Five contacts in a 32 A car charging socket are brass sleeves, each slit lengthwise into four fingers that lie on a 6 mm plug pin but hardly press on it themselves. This part has to press each finger inward with about 4.6 N, through years of plugging and in air of up to 74 °C. From the sleeve's axis, its seat is a groove 8.4 mm in diameter and 5.2 wide between shoulders of 9 mm, over which it is slid from the front; the four slits are 0.6 wide and 90° apart, and the plastic chamber round the sleeve leaves 9.4 mm. At five per charger, 100,000 are needed a year.

The groove is only 0.3 mm deep, so the part is a flat band. Strip 0.25 thick and 5 wide, rolled into an open ring, measures 8.9 outside when fitted. It stays below the shoulders, which keep it in place.

The ring is rolled to 7.7 inside, and with a pin in the sleeve the groove stretches it to about 8.4; that difference makes the force. Sliding it over the 9 mm shoulder is the hardest moment. If it bends evenly, the stress is 195,000 × 0.125 × (1/3.98 − 1/4.63) = 860 MPa. Soft stainless would stay open after that, so the strip is hard 301, which also does not rust.

The band wraps 300°. Its 60° gap is set over a slit, so the two fingers beside it each lose 30° of their quarter and all four are still pressed.

At 100,000 a year it is sheared from strip and rolled over a mandrel in one machine, then tumbled to take off the burrs.

The part in FreeCAD (millimetres):

```python
"""Sleeve spring. An open band of spring strip, rolled to 7.7 inside and drawn as it sits on 8.4; its gap lies over a slit."""

import FreeCAD as App
import Part
from FreeCAD import Vector

CLIP_SEAT = 8.4
CLIP_W = 5
CLIP_T = 0.25
CLIP_WRAP = 300

base = Vector(0, 0, -CLIP_W / 2)
axis = Vector(0, 0, 1)

band = Part.makeCylinder(CLIP_SEAT / 2 + CLIP_T, CLIP_W, base, axis, CLIP_WRAP)
band.rotate(Vector(0, 0, 0), axis, 180 - CLIP_WRAP / 2)
seat = Part.makeCylinder(CLIP_SEAT / 2, CLIP_W, base, axis)

result = band.cut(seat)
Part.show(result)
```
